On each side of a ball screw's fixed bearing pair, a ring turns with the screw, passes the clamping force on and gives a seal its running surface. One design serves both sides. Distances are from the bearing's face.

- Fits a Ø12 journal.
- Bears on the bearing's inner ring, Ø17.1 outside. Its other end meets the screw's Ø16 shoulder, into which the ball groove runs out, on one side and a Ø25 locknut on the other.
- A rubber lip made for a Ø17 shaft runs on it, within the first 3.5.
- The parts round it have Ø21 holes. On the locknut's side, screw heads stand round it out to 9, and the nut must stay beyond them.
- 600 rpm; thrust up to 2.2 kN when the motor stalls.
- Light dust, dry.
- 800 a year.

The seal fixes the outside at Ø17 and the journal fixes the bore, at Ø12.02 for a close sliding fit. The length is the free size. At 10 it holds the locknut 1 mm beyond the screw heads, so a spanner can turn it.

The end faces matter most. If they weren't parallel, tightening the locknut would bend the journal and tilt the inner rings. So the sleeve is turned from C45 and hardened to about 50 HRC, then its bore is honed to size and its faces are ground parallel. The seal track is plunge ground, which leaves no spiral marks to carry grease past the lip. It needs at least 45 HRC, because dust under the lip would wear a groove into soft steel.

Chamfers of 0.3 let the lip slide on and still leave a good face. Against the Ø16 shoulder about 60 mm² bear once the groove is taken off, so 2.2 kN adds 37 MPa to the clamping stress, low for this steel.

The model, in build123d:

```python
"""Spacer sleeve."""

from build123d import *

SLIP = 0.02
JOURNAL_D = 12
SPACER_D, SPACER_L, SPACER_EDGE = 17, 10, 0.3
UP = (Align.CENTER, Align.CENTER, Align.MIN)

with BuildPart() as sleeve:
    Cylinder(SPACER_D / 2, SPACER_L, align=UP)
    Hole((JOURNAL_D + SLIP) / 2)
    chamfer(sleeve.edges().filter_by(GeomType.CIRCLE), SPACER_EDGE)

result = sleeve.part
```
